14,400 a year: the bracket that hinges one tool pot to the magazine's disc. Take the hinge axis as datum; "in" is towards the disc's centre, "forward" towards the disc's face.

- Disc face: 35 forward. A 5 mm high step of radius 232 lies 55 in.
- One M8 screw comes through the disc from the front, 39 in, and reaches 16.4 past the face.
- A Ø4 dowel stands 4 out of the disc, 25 in and 17.5 to one side.
- The pot's two ears leave 25 between them. A Ø7.96 pin joins them.
- The pot's barrel fills the space from 10 in outwards, and from 16 forward.

With the pot tilted, the air cylinder loads the hinge with 990 N inwards; returning, with up to 1,180 N outwards. Oil mist and coolant. The bracket must come off with its one screw.

At 14,400 a year a die pays, and the piece suits one: a foot, a web and an eye. It is cast in A380, parted on its middle plane, with a slide coring the screw hole. Only the foot, the edge at the step and the holes are machined.

The eye is 24.6 wide, which leaves 0.4 between the pot's ears, and has about 4 of metal round its 8 mm bore. A 3.5 mm web with a rim ties it to the foot, so the walls stay thin and even. The foot is 44 wide and ends 13 in from the hinge, 3 clear of the barrel.

The inward 990 N acts 35 above the disc and tips the foot about its inner edge, 16 from the screw: 990 × 35 / 16 = 2.2 kN, well within an M8's preload. The step takes this inward thrust, the screw's grip holds against the outward one, and the dowel sets only the angle. So the dowel's hole is a slot 4.02 wide and 5 long, with its length pointing in. A round hole would fix the foot in and out a second time: if hole and edge disagreed by a few hundredths, the foot wouldn't go on, or would stand off the step. The thread is 19.5 deep, since aluminium needs the length.

CAD program (FreeCAD, mm):

```python
"""Pot holder."""

import math
import FreeCAD as App
import Part
from FreeCAD import Vector

COARSE = {3: 0.5, 4: 0.7, 5: 0.8, 6: 1, 8: 1.25, 10: 1.5, 12: 1.75, 16: 2}  # pitches of ISO 261
DRILL_POINT = math.tan(math.radians(31)) / 2  # its height, in diameters
DRAFT = 1.5
HINGE_R = 287
HINGE_Y = 119
PIN_D = 8
DISC_BACK = 84
REGISTER_R = 232
HOLDER_SCREW_R = 248
HOLDER_BASE, HOLDER_HALF, HOLDER_FOOT, HOLDER_WEB, DIE_STOCK = DISC_BACK - HINGE_Y, 12.3, 22, 3.5, 0.5
HOLDER_PIN = (4, 12, 8)
PIN_SLOT, PIN_PLAY = 1, 0.02  # the dowel only sets the angle: the distance of its slot's centres, and the play across it
BACK = Vector(0, 1, 0)
FRONT = Vector(0, -1, 0)
HOLDER_PIN_AT = Vector(-25, HOLDER_BASE, 17.5)


def outline(points, z=0, inset=0):
    """A wire at height z through counterclockwise corners (x, y) or (x, y, radius), moved inwards by inset."""
    corners = [Vector(p[0], p[1], z) for p in points]
    arcs, starts, ends = [], [], []
    for i, p in enumerate(points):
        corner = corners[i]
        d1 = (corner - corners[i - 1]).normalize()
        d2 = (corners[(i + 1) % len(corners)] - corner).normalize()
        n1, n2 = Vector(-d1.y, d1.x, 0), Vector(-d2.y, d2.x, 0)
        inward = n1 + n2
        start = end = corner + inward * (inset / (1 + n1.dot(n2)))
        arc = None
        if len(p) > 2:
            side = 1 if d1.cross(d2).z > 0 else -1  # -1 at a hollow corner
            r = p[2] - side * inset
            reach = r * math.tan(d1.getAngle(d2) / 2)
            start, end = start - d1 * reach, end + d2 * reach
            centre = start + n1 * (side * r)
            middle = centre - inward.normalize() * (side * r)
            arc = Part.Arc(start, middle, end).toShape()
        arcs.append(arc)
        starts.append(start)
        ends.append(end)
    edges = []
    for i, arc in enumerate(arcs):
        if arc:
            edges.append(arc)
        edges.append(Part.LineSegment(ends[i], starts[(i + 1) % len(starts)]).toShape())
    return Part.Wire(edges)


def drafted(points, start, end, draft=DRAFT):
    """A prism on an outline that narrows from z = start to z = end."""
    inset = abs(end - start) * math.tan(math.radians(draft))
    return Part.makeLoft([outline(points, start), outline(points, end, inset)], True, True)


def tap_drill(d):
    return round(d - COARSE[d] + 0.01, 1)


def tap_hole(d, depth, at):
    """A blind thread, so deep behind a place; the drill goes three pitches further."""
    core = tap_drill(d)
    floor = depth + 3 * COARSE[d]
    points = [(0, 0), (d, 0), (d, depth), (core, depth), (core, floor), (0, floor + DRILL_POINT * core), (0, 0)]
    profile = Part.makePolygon([at + Vector(p[0] / 2, p[1], 0) for p in points])
    return Part.Face(profile).revolve(at, BACK, 360)


def pin_slot(d, depth, at):
    """A slot so deep behind a place, for a dowel that is free along x."""
    half, r = PIN_SLOT / 2, (d + PIN_PLAY) / 2
    p1, p2, p3, p4 = [at + Vector(x, 0, z) for x, z in ((-half, -r), (half, -r), (half, r), (-half, r))]
    edges = [Part.LineSegment(p1, p2).toShape(), Part.Arc(p2, at + Vector(half + r, 0, 0), p3).toShape(),
             Part.LineSegment(p3, p4).toShape(), Part.Arc(p4, at - Vector(half + r, 0, 0), p1).toShape()]
    return Part.Face(Part.Wire(edges)).extrude(BACK * depth)


HOLDER_THREAD = Vector(HOLDER_SCREW_R - HINGE_R, HOLDER_BASE, 0)


def pot_holder_casting():
    """Webbed bracket with a foot and the eye that the pot hinges on. Origin on the hinge; the die parts at z = 0."""
    base, top, inner = HOLDER_BASE - DIE_STOCK, HOLDER_BASE + 4.5, REGISTER_R - HINGE_R
    foot = [(inner - 3, base - 0.5, 0.8), (-13, base - 0.5, 0.8), (-13, top, 0.8), (inner - 3, top, 0.8)]
    side_view = [(inner + 1, top - 2), (-15, top - 2), (-15, -8.5, 4), (8.5, -8.5, 8.4), (8.5, 8.5, 8.4),
                 (-30, 8.5, 10), (inner + 1, -10, 10)]
    recess = [(inner + 4.5, top + 1.5, 2), (-18.5, top + 1.5, 2), (-18.5, -5, 7), (-8.5, -5, 2), (-8.5, 5, 2),
              (-29, 5, 7), (inner + 4.5, -11.5, 7)]

    holder = drafted(foot, 0, HOLDER_FOOT).fuse(drafted(side_view, 0, HOLDER_HALF)).removeSplitter()
    # where the bracket stands on the foot
    joint = App.BoundBox(inner + 0.5, top - 0.6, 1, -14.5, top + 0.1, HOLDER_HALF + 0.5)
    holder = holder.makeFillet(1, [e for e in holder.Edges if joint.isInside(e.CenterOfMass)])

    # pocket around the boss of the thread
    x, y = HOLDER_THREAD.x, HOLDER_THREAD.y
    profile = outline([(x, y), (x + 7, y), (x + 7, y + 27, 5), (x, y + 27)])
    boss = Part.Face(profile).revolve(HOLDER_THREAD, BACK, 360)
    pocket = drafted(recess, HOLDER_HALF, HOLDER_WEB / 2, draft=3).cut(boss).removeSplitter()
    rounded = []
    for e in pocket.Edges:
        c = e.CenterOfMass
        on_web = c.z < HOLDER_WEB / 2 + 0.01
        around_boss = abs(c.x - x) < 7 and c.y < top + 2.5 and c.z < 7
        if on_web or around_boss:
            rounded.append(e)
    holder = holder.cut(pocket.makeFillet(0.8, rounded))

    return holder.fuse(holder.mirror(Vector(0, 0, 0), Vector(0, 0, 1))).removeSplitter()


holder = pot_holder_casting()
holder = holder.cut(Part.makeCylinder(60, 2, HOLDER_THREAD, FRONT))
holder = holder.cut(Part.makeCylinder(REGISTER_R, 50, Vector(-HINGE_R, 0, 0), FRONT))  # lies against the disc's register
holder = holder.cut(Part.makeCylinder(PIN_D / 2, 40, Vector(0, 0, -20)))
holder = holder.cut(pin_slot(HOLDER_PIN[0], 5, HOLDER_PIN_AT))  # the register alone places the foot in and out
holder = holder.cut(tap_hole(8, 19.5, HOLDER_THREAD))

result = holder.removeSplitter()
Part.show(result)
```
